Where a 17 mm charging lead leaves the connector's handle, rain must be kept out of both the handle's end and the gap round the jacket, while drivers bend and drag the lead outdoors at -25 to 40 °C. From the lead's axis and the handle's end face, the handle is a tube of 44 mm bore and 50 mm outside. The lead's clamp saddle, a disc 42.8 mm across with an 18 mm hole, lies flush in its end. Both are closed by a cap that leaves a space 47.4 mm across and 1.2 mm high and then a neck of 24 mm bore ending 10 mm out. Three 2.9 mm screws cross that space at 21 mm radius (90°, 225° and 315°), as do the saddle's three 4 mm pegs at (0, 15.5) and (±14.8, -9.3) mm, and 20,000 units a year each need one.

Two leaks have to be closed, one at the handle's end and one at the jacket. A single pressed rubber part can do both, in EPDM because it stands weather and stays flexible at -25 °C.

The flange is 47 mm across and 1.5 mm thick at its ribs. The 1.2 mm space under the cap squeezes them by 20%, and the flange overlaps the handle's end face by 1.5 mm all round. Its holes fit the screws and pegs closely. The pegs pass through, so that the cap stops on them and the rubber is not crushed further.

Under a flat flange the cap would not get down to the pegs. Rubber keeps its volume, and between the neck and its edge a flange 1.5 mm thick all over has 1,840 mm³ for a space of 1,510 mm³. The 330 mm³ too much could leave only through narrow slits, so the three small screws would bow the cap or strip before it closed. The flange is therefore only 0.8 mm thick between its ribs, which are 1.5 mm wide and run round its edge, round the sleeve and round each screw and peg hole. That is 1,290 mm³, and still only 1,470 mm³ if the flange is pressed 0.15 mm too thick.

The sleeve fills the cap's 24 mm neck and runs on to 21 mm from the handle, tapering to 22 mm outside. Its bore starts at the jacket's 17 mm and narrows to 16 mm at the far end. There the rubber is stretched by 1 / 16 = 6% and grips the jacket where water arrives first. The lead is threaded in from that tight end, so the boot is slid on wet with isopropyl alcohol, which dries off.

CAD program (build123d, mm):

```python
"""Boot."""

from math import copysign, cos, radians, sin
from build123d import *

CAP_SCREW_R = 21
CAP_SCREW_ANGLES = (90, 225, 315)
CAP_SCREWS = [(CAP_SCREW_R * cos(radians(a)), CAP_SCREW_R * sin(radians(a))) for a in CAP_SCREW_ANGLES]
NECK_Z = 10
BOOT_D = 24
BOOT_END_D = 22
BOOT_Z = 21
BOOT_RIBS = 3
BOOT_PITCH = 2.7
BOOT_FLANGE_R = 23.5
BOOT_FLANGE_T = 1.5
FLANGE_WEB_T = 0.8  # between the ribs, which leaves the squeezed rubber room
FLANGE_RIB_W = 1.5
BOOT_LIP_D = 16
SADDLE_PEGS, PEG_D = [(x, y - copysign(5.5, y)) for x, y in CAP_SCREWS], 4
CABLE_D = 17
CUT = Mode.SUBTRACT


def holes(places, d, z0, z1):
    with Locations(*places), Locations((0, 0, (z0 + z1) / 2)):
        Cylinder(d / 2, abs(z1 - z0), mode=CUT)


def turned(*points, mode=Mode.ADD):
    """Revolves a profile of (r, z) points."""
    with BuildSketch(Plane.XZ) as profile:
        Polygon(*points, align=None)
    return revolve(profile.sketch.faces(), Axis.Z, mode=mode)


with BuildPart() as boot:
    turned((CABLE_D / 2, 0), (BOOT_FLANGE_R, 0), (BOOT_FLANGE_R, BOOT_FLANGE_T), (BOOT_D / 2, BOOT_FLANGE_T), (BOOT_D / 2, NECK_Z), (BOOT_END_D / 2, BOOT_Z), (BOOT_LIP_D / 2, BOOT_Z))
    for k in range(1, BOOT_RIBS + 1):
        with Locations((0, 0, NECK_Z + k * BOOT_PITCH)):
            Torus((BOOT_D - (BOOT_D - BOOT_END_D) * k * BOOT_PITCH / (BOOT_Z - NECK_Z)) / 2, 0.5, mode=CUT)
    holes(CAP_SCREWS, 2.9, 0, BOOT_FLANGE_T)
    holes(SADDLE_PEGS, PEG_D, 0, BOOT_FLANGE_T)
    with BuildSketch(Plane.XY.offset(FLANGE_WEB_T)):  # leaves ribs round the edge, the sleeve and each hole
        Circle(BOOT_FLANGE_R - FLANGE_RIB_W)
        Circle(BOOT_D / 2 + FLANGE_RIB_W, mode=CUT)
        for places, d in ((CAP_SCREWS, 2.9), (SADDLE_PEGS, PEG_D)):
            with Locations(*places):
                Circle(d / 2 + FLANGE_RIB_W, mode=CUT)
    extrude(amount=BOOT_FLANGE_T - FLANGE_WEB_T, mode=CUT)

result = boot.part
```
